Main cover of a robot's tub, on which birds sit: 50 N at (0, −80). Datum: middle of the tub's top, x right, y forward, z up.

The tub is 320 mm wide and ends at y −235. The cover meets a fixed sheet at y 150. It lies on foam, on 2 mm spacers over M4 threads at x ±148 for y 139, 36, −67 and −170; x ±50 at y 139; x 0 and ±95 at y −223. A battery strap lies at z −2.

Rear posts, 25 mm square, stand at (±145, −220); front ones at (±145, 220). Lead nuts up to 25.4 mm across their corners sit at (±135, −191).

For service it leaves sideways, lying level, over tyres at z 60 and under a box at z 86. Nothing else comes off. Hands and birds touch it; it is washed. 20 a year.

The way out sets the shape. Lifted 64 mm, the cover has to fit between z 60 and 86, so I keep it 12 mm high in all. Moved 38 mm forward, its rear edge passes the rear posts by 10 mm, and its front edge stays 20 mm short of the front ones.

It is 5052 sheet, 1.5 mm thick, laser-cut, with three edges folded up 12 mm. These stiffen the rim between screws about 100 mm apart. The joint edge stays flat. Over the 278 mm opening, 50 N gives about 2.5 mm of sag, and the strap is 4 mm below.

The rear corners are notched at x ±121 and y −178, just clear of the lead nuts. The notches have no raised edge, so wash water runs off there. Cut edges are brushed to a 0.3 mm break for hands and feet. Thirteen 4.5 mm holes take the screws.

The model, in CadQuery:

```python
"""Lid. Short enough to pass between the posts lying level, with the wheels on. Origin on its underside, 2 mm above the tub's top."""

import cadquery as cq

M4_CLEAR = 4.5
EDGE_BREAK = 0.3  # brushed onto the cut edges that a hand or a bird meets, on pieces too large to tumble
TUB_W = 320
TUB_L = 470
TUB_X = TUB_W / 2
TUB_Y = TUB_L / 2
LID_T = 1.5
LID_EDGE = 12
NOTCH_X = 121
NOTCH_Y = 178
LID_SEAM, SEAM_GAP, SEAM_ROW = 150, 0.5, 11  # between the lid and the front strip; a row of screws lies on each side of it
END_SCREWS, END_SCREW_Y = (-95, 0, 95), 223
LID_SCREWS = [(s * 148, LID_SEAM - SEAM_ROW - 103 * k) for s in (1, -1) for k in range(4)] + [(x, -END_SCREW_Y) for x in END_SCREWS]
HAND_SCREWS = [(s * 50, LID_SEAM - SEAM_ROW) for s in (1, -1)]  # under the blue box, so knurled
SIDES = (1, -1)


def folded(plane, side, flat, edge, thickness):
    """The section of a folded sheet; inside radius one thickness."""
    bend = edge - 2 * thickness
    return (
        plane.moveTo(side * flat, 0)
        .lineTo(side * bend, 0)
        .tangentArcPoint((side * edge, 2 * thickness), relative=False)
        .lineTo(side * edge, LID_EDGE)
        .lineTo(side * (edge - thickness), LID_EDGE)
        .lineTo(side * (edge - thickness), 2 * thickness)
        .tangentArcPoint((side * bend, thickness), relative=False)
        .lineTo(side * flat, thickness)
        .close()
    )


def cut_edges(sheet, thickness):
    """The edges round a folded sheet's outline, on both of its sides."""
    narrow = sheet.faces("%PLANE").filter(lambda face: 2 * face.Area() < thickness * face.outerWire().Length())
    return narrow.edges().filter(lambda edge: edge.Length() > thickness + 0.01)


def mirrored(points):
    """A half outline on +x, closed by its mirror image."""
    return points + [(-x, y) for x, y in reversed(points)]


screws = LID_SCREWS + HAND_SCREWS

flat_x, flat_y, seam = TUB_X - 4 * LID_T, TUB_Y - 4 * LID_T, LID_SEAM - SEAM_GAP / 2
notched = mirrored([(NOTCH_X, -flat_y), (NOTCH_X, -NOTCH_Y), (flat_x, -NOTCH_Y), (flat_x, seam)])

part = cq.Workplane("XY").polyline(notched).close().extrude(LID_T)
for s in SIDES:
    side = folded(cq.Workplane("XZ", origin=(0, seam, 0)), s, flat_x, TUB_X, LID_T)
    part = part.union(side.extrude(seam + NOTCH_Y))
end = folded(cq.Workplane("YZ"), -1, flat_y, TUB_Y, LID_T)
part = part.union(end.extrude(NOTCH_X, both=True))

part = cut_edges(part, LID_T).chamfer(EDGE_BREAK)
part = part.cut(cq.Workplane("XY").pushPoints(screws).circle(M4_CLEAR / 2).extrude(LID_T))

result = part
```
